Each leg of a warehouse truck ends in a housing for a load wheel 254 mm in diameter. This part is the housing's outer side, and carries one end of the wheel's axle.

All sizes are from the axle's centre, which is 127 mm above the floor:
- Axle 45 mm. Its flanged head lies on the outer face, with two M10 screws 38 mm above and below the centre.
- Cross plates join the part to the inner side. Their outer faces are 150 mm behind and 142 mm ahead, and they span from 57 below to 95 above at the back and 101 at the front.
- A sheet cap lies on the top edge: flat at 150 above, from 62 behind to 15 ahead, then falling at 30° both ways. One M6 screw holds it, 23.5 behind.
- At least 30 mm must stay free above the floor.
- Load: 15 kN upward at the axle. 80 a year.

The part has to carry half a wheel's load and shield the wheel from feet and debris. A flat plate can do both. I cut it by laser from 12 mm S355; 15 kN on 45 x 12 mm is 28 MPa in the axle's hole.

The thickness also suits the threads. The M10 screws of the axle's head get 12 mm of steel, and the cap's M6 screw goes into the plate's top edge with 3 mm left on each side.

The top edge follows the cap. The lower edge dips to 87 mm below the axle's centre, 40 mm above the floor, which covers the wheel's side and leaves material round the lower screw. It rises again toward both ends, with large radii, so that it rides over small obstacles.

At the front it rises late. At 70 mm above the floor the tread reaches 113 mm ahead of the axle, so an edge that stood at that height from 75 mm ahead would leave 38 mm of it open, and a shoe could get under from the side and be run over. The edge therefore stays 87 mm below the centre as far as 95 mm ahead, just past the tread's 93 mm at that height, and only then rises to 57 mm below at the front end.

Welding pulls the housing out of line, so the axle's hole is bored to size afterwards, together with the inner side's. The laser cuts it at 42 mm; the program shows it finished.

The part in build123d (millimetres):

```python
"""Outer cheek. y runs forward and z up from the floor; the axle's centre lies at y = 1610, z = 127."""

from math import radians, tan
from build123d import *

BEND_R = 3
LEG_Z = 70
LEG_H = 140
LEG_Y = 1752
LEG_MID = LEG_Z + LEG_H / 2
AXLE_Y = 1610
LOAD_D = 254
AXLE_D = 45
AXLE_BOLT = 38
CHEEK_Y = 1460
CHEEK_OUT = 12
CAP_Y0, CAP_Y1, CAP_Z, CAP_ANGLE = 1548, 1625, 277, 30
CAP_SCREW_Y = (CAP_Y0 + CAP_Y1) / 2
PITCH = {3: 0.5, 4: 0.7, 5: 0.8, 6: 1, 8: 1.25, 10: 1.5, 12: 1.75, 16: 2, 20: 2.5, 24: 3}  # ISO 261, coarse
CLEAR = {3: 3.4, 4: 4.5, 5: 5.5, 6: 6.6, 8: 9, 10: 11, 12: 13.5, 16: 17.5, 20: 22}  # ISO 273, medium
CUT = Mode.SUBTRACT


def level(z=0):
    """Sketches in x and y, and looks up."""
    return Plane.XY.offset(z)


def flank(x=0):
    """Sketches in y and z, and looks toward +x."""
    return Plane.YZ.offset(x)


def grid(us, vs):
    return [(u, v) for u in us for v in vs]


def pm(size, about=0):
    return (about + size, about - size)


def figure(plane, corners):
    """A sketch through the corners (u, v) or (u, v, radius)."""
    with BuildSketch(plane) as sketch:
        Polygon(*[c[:2] for c in corners], align=None)
        for u, v, r in (c for c in corners if len(c) > 2 and c[2]):
            fillet(sketch.vertices().sort_by_distance((u, v, 0))[0], r)
    return sketch.sketch


def discs(plane, spots, d):
    with BuildSketch(plane) as sketch:
        with Locations(*spots):
            Circle(d / 2)
    return sketch.sketch


def pad(plane, corners, height, mode=Mode.ADD):
    extrude(figure(plane, corners), amount=height, dir=plane.z_dir, mode=mode)


def plate(plane, corners, t):
    """Stock of thickness t, half on each side of the plane."""
    pad(plane.offset(-t / 2), corners, t)


def boss(plane, spots, d, height, mode=Mode.ADD):
    extrude(discs(plane, spots, d), amount=height, dir=plane.z_dir, mode=mode)


def holes(plane, spots, d, reach=70):
    boss(plane.offset(-reach), spots, d, 2 * reach, CUT)


def turned(profile, plane=Plane.XY, mode=Mode.ADD):
    """A profile of (radius, height), revolved about the plane's normal."""
    section = Plane(origin=plane.origin, x_dir=plane.x_dir, z_dir=-plane.y_dir)
    revolve(figure(section, profile), Axis(plane.origin, plane.z_dir), mode=mode)


def tapped(plane, spots, d, depth):
    """Blind threads into the face that the plane lies on; the core drill goes three pitches deeper."""
    core, floor = (d - PITCH[d]) / 2, -depth - 3 * PITCH[d]
    for spot in spots:
        turned([(0, 0), (d / 2, 0), (d / 2, -depth), (core, -depth), (core, floor), (0, floor - core / tan(radians(59)))], shifted(plane, *spot), CUT)


def shifted(plane, u, v, w=0):
    return Plane(origin=plane.from_local_coords((u, v, w)), x_dir=plane.x_dir, z_dir=plane.z_dir)


def piece(builder):
    return builder.part.solid()


AXLE_BOLTS = [(AXLE_Y, z) for z in pm(AXLE_BOLT, LOAD_D / 2)]
CHEEK_JIG_HOLES = grid(pm(60, AXLE_Y), pm(35, LEG_MID))
t = CHEEK_OUT
outer = True

slope, nose_z = tan(radians(CAP_ANGLE)), 232
top = [(LEG_Y, nose_z, 5), (CAP_Y1 + (CAP_Z - nose_z) / slope, nose_z), (CAP_Y1, CAP_Z, BEND_R), (CAP_Y0, CAP_Z, BEND_R), (CHEEK_Y, CAP_Z - (CAP_Y0 - CHEEK_Y) * slope)]
with BuildPart() as part:
    plate(flank(), [(CHEEK_Y, 55, 10), (AXLE_Y - 80, 40, 60), (AXLE_Y + 112, 40, 40), (LEG_Y, LEG_Z), *top], t)  # stays low to 95 ahead of the axle, to keep shoes from the tread
    holes(flank(), [(AXLE_Y, LOAD_D / 2)], AXLE_D)
    tapped(level(CAP_Z), [(0, CAP_SCREW_Y)], 6, 12)
    holes(flank(), AXLE_BOLTS if outer else CHEEK_JIG_HOLES, 10 if outer else CLEAR[8])

result = piece(part)
```
